One shaft carries a servo motor's rotor, drives the load and turns the encoder. Datum z = 0 is the mounting face, + toward the load.

- Load end: 19 h6, tip at z = 55; key 6 × 6 × 40, keyway from z = 10.5 to 52.5, 21.5 mm over shaft and key; M6, 22 mm deep.
- Seal for a 20 h11 shaft, z = −4.5 to 2.5.
- Front bearing: bore 20, z = −8 to −22, located both ways; circlip 20 × 1.2.
- Core: bore 24, z = −36 to −96, key 8 × 7 × 56; a 5 mm ring at each end. The core may come out 0.5 mm long.
- Rear bearing: bore 17, z = −120 to −132, pressed on from behind.
- Encoder: 9 mm taper, 1:10, from z = −145, 11 mm long, drawn on by an M4 screw.
- 12 N m peak, 600 N across at z = 31.5, 3,600 rpm.
- Bearing middles at z = −15 and −126.
- 10,000 a year.

Everything is round and must run true to one axis, so the shaft is turned from C45 and its seats are ground between centres.

A 27 mm collar from z = −22 to −31 stops the front bearing on one side and the core's first ring on the other. The core seat is 24.04 mm for a press fit and runs on to z = −103, so a long core still leaves the last ring seated. Behind it a 22 mm shoulder stops the rear bearing.

The seal's track is 19.9 mm: inside 20 h11, yet small enough for the front bearing to pass without scratching it. It is induction hardened, and a 20° cone leads the lip on from 19 mm.

Bending at the 19 mm circlip groove is 600 × 39.5 mm, or 35 MPa, and the 19.4 mm relief at the front bearing's shoulder sees 37 MPa, modest for C45 even with the notch. Short reliefs let the grinding wheel run out at the shoulders.

CAD program (build123d, mm):

```python
"""Shaft."""

import math
from build123d import *

SHAFT_D, SHAFT_TIP = 19, 55  # 19 h6
KEY_B = 6
KEY_SEAT = 3.5
KEYWAY_L, KEYWAY_FROM_TIP, KEY_FIT = 42, 2.5, 0.03  # P9
END_THREAD, END_THREAD_L = 6, 22  # M6 in the shaft's tip
SHIELD_REAR = -138
CORE_FRONT, CORE_L = -36, 60
CORE_REAR = CORE_FRONT - CORE_L
CORE_MID = CORE_FRONT - CORE_L / 2
LEAD_IN = 0.5
CORE_FIT = 0.04  # rotor laminations
BEARING_FIT = 0.005  # k5 journals
TAP_DRILL = {3: 2.5, 4: 3.3, 5: 4.2, 6: 5}
PITCH = {3: 0.5, 4: 0.7, 5: 0.8, 6: 1}
DRILL_POINT = 140
SPIGOT_L = 5
SEAL_SEAT = -4.5
FRONT_BEARING = (20, 47, 14, 28.6)  # 6204: bore, outside, width, inner ring
FRONT_BEARING_AT = -8
FRONT_BEARING_END = FRONT_BEARING_AT - FRONT_BEARING[2]
SHAFT_CLIP_GROOVE = 19
SHAFT_CLIP_SLOT = 1.3
REAR_BEARING = (17, 40, 12, 24.4)  # 6203
REAR_BEARING_AT = -120
REAR_BEARING_END = REAR_BEARING_AT - REAR_BEARING[2]
RING_T = 5
SHAFT_STEP, LIP_LEAD = 7, 20  # where the cone begins that leads the seal's lip on, and its angle
TRACK_D = FRONT_BEARING[0] - 0.1  # within the 20 h11 of DIN 3760; the bearing passes over the seal's track without touching it
RELIEF_W, RELIEF = 1.5, 0.3  # where the grinding wheel runs out
COLLAR, CORE_SEAT, REAR_SHOULDER, STUB_D = 27, 24, 22, 14
CORE_KEY = (8, 7, 56, 4, 3.3)  # DIN 6885 A: width, height, length, depth in shaft and in hub
TAPER_D, TAPER_AT, TAPER_L, TAPER = 9, -145, 11, 0.1  # encoder seat, 9 mm 1:10
SHAFT_TAIL = TAPER_AT - TAPER_L
TAIL_THREAD, TAIL_THREAD_L = 4, 9


def tan(degrees):
    return math.tan(math.radians(degrees))


def rounding(before, corner, after):
    """Start, middle and end of the arc at a corner (x, y, radius)."""
    at, radius = Vector(corner[:2]), corner[2]
    u, v = (Vector(before[:2]) - at).normalized(), (Vector(after[:2]) - at).normalized()
    half = math.radians(u.get_angle(v)) / 2
    return [at + u * radius / math.tan(half), at + (u + v).normalized() * radius * (1 / math.sin(half) - 1), at + v * radius / math.tan(half)]


def outline(*corners):
    """A face through corners (x, y) or (x, y, radius)."""
    bends = [rounding(corners[k - 1], c, corners[(k + 1) % len(corners)]) if len(c) == 3 else [Vector(c)] for k, c in enumerate(corners)]
    edges = []
    for bend, following in zip(bends, bends[1:] + bends[:1]):
        if len(bend) == 3:
            edges.append(Edge.make_three_point_arc(*bend))
        if (following[0] - bend[-1]).length > 1e-6:
            edges.append(Edge.make_line(bend[-1], following[0]))
    face = Face(Wire(edges))
    return face if face.normal_at().Z > 0 else -face


def section(*corners):
    """A half section through corners (r, z), to be revolved about z."""
    return Plane.XZ * outline(*corners)


def band(d0, d1, z0, z1):
    return section((d0 / 2, z0), (d1 / 2, z0), (d1 / 2, z1), (d0 / 2, z1))


def tapped(size, depth):
    """Half section of a blind tapped hole that goes down from z = 0."""
    core, drilled = TAP_DRILL[size] / 2, depth + 2 * PITCH[size]
    return section((0, 0), (size / 2, 0), (size / 2, -depth), (core, -depth), (core, -drilled), (0, -drilled - core / tan(DRILL_POINT / 2)))


DOWN = (Align.CENTER, Align.CENTER, Align.MAX)


def top_plane(height, at):
    """A level face above the shaft: its x runs to the front, its z up."""
    return Plane(origin=(0, height, at), x_dir=(0, 0, 1), z_dir=(0, 1, 0))


def inside_cut(corners):
    return section((0, corners[0][1]), *corners, (0, corners[-1][1]))


CORE_SEAT_END = CORE_REAR - RING_T - 1.5  # the rear ring follows the packs, however long they come out
CLIP_AT = FRONT_BEARING_AT + SHAFT_CLIP_SLOT
KEYWAY_MID = SHAFT_TIP - KEYWAY_FROM_TIP - KEYWAY_L / 2
JOURNALS = (SHAFT_D - 0.01, TRACK_D, FRONT_BEARING[0] + BEARING_FIT, CORE_SEAT + CORE_FIT, REAR_BEARING[0] + BEARING_FIT)
RELIEFS = ((FRONT_BEARING[0] - 2 * RELIEF, FRONT_BEARING_END, 1), (CORE_SEAT - 2 * RELIEF, CORE_FRONT + RING_T, -1), (REAR_BEARING[0] - 2 * RELIEF, REAR_BEARING_AT, -1))
END_SINK, TAIL_SINK = END_THREAD + 1.5, TAIL_THREAD + 1  # 60 degree centres


def shaft_contours(stock=0):
    """The shaft's corners from its tip to the collar, and from its tail to the collar; stock is left on what is ground."""
    end, track, front, core, rear = (d / 2 + stock for d in JOURNALS)
    collar, shoulder, stub, taper = COLLAR / 2, REAR_SHOULDER / 2, STUB_D / 2, TAPER_D / 2 + stock
    stub_end = SHIELD_REAR - SPIGOT_L
    ahead = [(end - LEAD_IN - stock, SHAFT_TIP), (end, SHAFT_TIP - LEAD_IN - stock), (end, SHAFT_STEP), (track, SHAFT_STEP - (track - end) / tan(LIP_LEAD)),
             (track, SEAL_SEAT), (front, SEAL_SEAT - LEAD_IN), (front, FRONT_BEARING_END), (collar - RELIEF, FRONT_BEARING_END), (collar, FRONT_BEARING_END - RELIEF)]
    behind = [(taper - TAPER_L * TAPER / 2 - RELIEF - stock, SHAFT_TAIL), (taper - (TAPER_L - RELIEF) * TAPER / 2, SHAFT_TAIL + RELIEF + stock), (taper, TAPER_AT), (taper, stub_end),
              (stub - RELIEF, stub_end), (stub, stub_end + RELIEF), (stub, REAR_BEARING_END - 1.5), (rear - LEAD_IN - stock, REAR_BEARING_END - 1.5),
              (rear, REAR_BEARING_END - 0.5 + 2 * stock), (rear, REAR_BEARING_AT), (shoulder - RELIEF, REAR_BEARING_AT), (shoulder, REAR_BEARING_AT + RELIEF),
              (shoulder, CORE_SEAT_END - 2.5), (core - LEAD_IN - stock, CORE_SEAT_END - 2.5), (core, CORE_SEAT_END - 0.5 + 4 * stock), (core, CORE_FRONT + RING_T), (collar, CORE_FRONT + RING_T)]
    return ahead, behind


ahead, behind = shaft_contours()
wide, _, long, deep, _ = CORE_KEY
with BuildPart() as shaft:
    revolve(inside_cut(ahead + behind[::-1]), Axis.Z)
    for root, at, way in RELIEFS:
        revolve(band(root, COLLAR, at, at + way * RELIEF_W), Axis.Z, mode=Mode.SUBTRACT)
    revolve(band(SHAFT_CLIP_GROOVE, COLLAR, FRONT_BEARING_AT, CLIP_AT), Axis.Z, mode=Mode.SUBTRACT)
    with BuildSketch(top_plane(SHAFT_D / 2 - KEY_SEAT, KEYWAY_MID)):
        SlotOverall(KEYWAY_L, KEY_B - KEY_FIT)
    with BuildSketch(top_plane(CORE_SEAT / 2 - deep, CORE_MID)):
        SlotOverall(long, wide)
    extrude(amount=wide, mode=Mode.SUBTRACT)
    for end, size, depth, sink in ((Pos(Z=SHAFT_TIP), END_THREAD, END_THREAD_L, END_SINK), (Pos(Z=SHAFT_TAIL) * Rot(X=180), TAIL_THREAD, TAIL_THREAD_L, TAIL_SINK)):
        with Locations(end):
            add(Solid.revolve(tapped(size, depth), 360, Axis.Z), mode=Mode.SUBTRACT)
            Cone(0, sink / 2, sink / 2 / tan(30), align=DOWN, mode=Mode.SUBTRACT)

result = shaft.part
```
